The plastic skirt round a mobile robot's base needs holding at its lower edge, at four places between its main screws. The skirt is an ABS cylinder of 247 mm inner radius, and its lower edge is 35 mm above the floor. Inside it lies a round steel plate, 3 mm thick, with its underside at 37 mm and its edge at a radius of 243 mm. At each place the plate has an M3 thread, at a radius of 230 mm. The skirt must come off for service, and no further screw may show on its outside. Shoes will knock it with about 100 N. With four to a robot, 160 are needed a year.

No screw may show, so the part stays on the skirt: its upright leg is bonded inside, and its foot is screwed up under the plate. That makes it a small angle, laser-cut and bent from 5052-H32 sheet.

The sheet is 2 mm because the plate lies 2 mm above the skirt's edge: the foot fills that step and ends flush. The leg must pass between the plate's edge at 243 mm and the skirt at 247 mm; it takes up 2 mm and leaves about 1.5 mm to the plate. The inside of the bend begins 0.5 mm in under the plate's edge and rises 0.07 mm by there, so the plate's designer is asked to break that lower edge by 0.5 mm.

A flat leg on a round skirt touches at its edges. At 32 mm wide the gap in the middle is 0.52 mm, which adhesive fills. The leg is 40 mm high, with about 36 mm of it flat, so the bond is 32 x 36 = 1152 mm². A knock of 100 N puts 0.09 MPa on it. The bend is the weak spot, and it sets the width: the same knock at the top of the leg, 39 mm above the middle of the foot's sheet, puts 3900 N mm on it. A lug 16 mm wide has a section of only 16 x 2² / 6 = 10.7 mm³ there. That would be 366 MPa, and 5052-H32 yields at about 195 MPa; the skirt takes a share, but not one to count on. At 32 mm wide the section is 21.3 mm³, which brings the bend to 183 MPa. One 3.4 mm hole takes the screw.

The model, in FreeCAD:

```python
"""Skirt lug. Bonded inside a skirt; its foot is screwed under the bottom plate.
z = 0 is the skirt's lower edge, 35 mm above the floor, and x is the radius from the robot's axis."""

import math
import FreeCAD as App
import Part
from FreeCAD import Vector

BASE_R = 250
SKIRT_T = 3
SKIRT_Z = 35
SKIRT_LUG = (32, 26, 40)  # width, foot and height; the width keeps the bend from yielding under a knock of 100 N
SKIRT_LUG_R = 230
PLATE_Z = 37
CLEAR = {3: 3.4, 4: 4.5, 5: 5.5, 6: 6.6}


def folded(line, t, r):
    """The section of a bent sheet along its middle line, with the inner radius r."""
    (x0, z0), (x1, z1), (x2, z2) = line  # along x, then up
    cx, cz = x1 - t / 2 - r, z0 + t / 2 + r  # centre of the bend
    s = math.sqrt(0.5)

    a = Vector(x0, 0, z0 - t / 2)
    b = Vector(cx, 0, z0 - t / 2)
    c = Vector(x1 + t / 2, 0, cz)
    d = Vector(x2 + t / 2, 0, z2)
    e = Vector(x2 - t / 2, 0, z2)
    f = Vector(x1 - t / 2, 0, cz)
    g = Vector(cx, 0, z0 + t / 2)
    h = Vector(x0, 0, z0 + t / 2)
    outer = Vector(cx + (r + t) * s, 0, cz - (r + t) * s)
    inner = Vector(cx + r * s, 0, cz - r * s)

    edges = [
        Part.LineSegment(a, b).toShape(),
        Part.Arc(b, outer, c).toShape(),
        Part.LineSegment(c, d).toShape(),
        Part.LineSegment(d, e).toShape(),
        Part.LineSegment(e, f).toShape(),
        Part.Arc(f, inner, g).toShape(),
        Part.LineSegment(g, h).toShape(),
        Part.LineSegment(h, a).toShape(),
    ]
    return Part.Face(Part.Wire(edges))


SKIRT_IN = BASE_R - SKIRT_T

(wide, foot, high), t = SKIRT_LUG, PLATE_Z - SKIRT_Z
leg = math.sqrt(SKIRT_IN ** 2 - (wide / 2) ** 2) - t / 2
section = folded([(SKIRT_IN - foot, t / 2), (leg, t / 2), (leg, high)], t, t)
part = section.translated(Vector(0, -wide / 2, 0)).extrude(Vector(0, wide, 0))
part = part.cut(Part.makeCylinder(CLEAR[3] / 2, 20, Vector(SKIRT_LUG_R, 0, -10)))

result = part
Part.show(result)
```
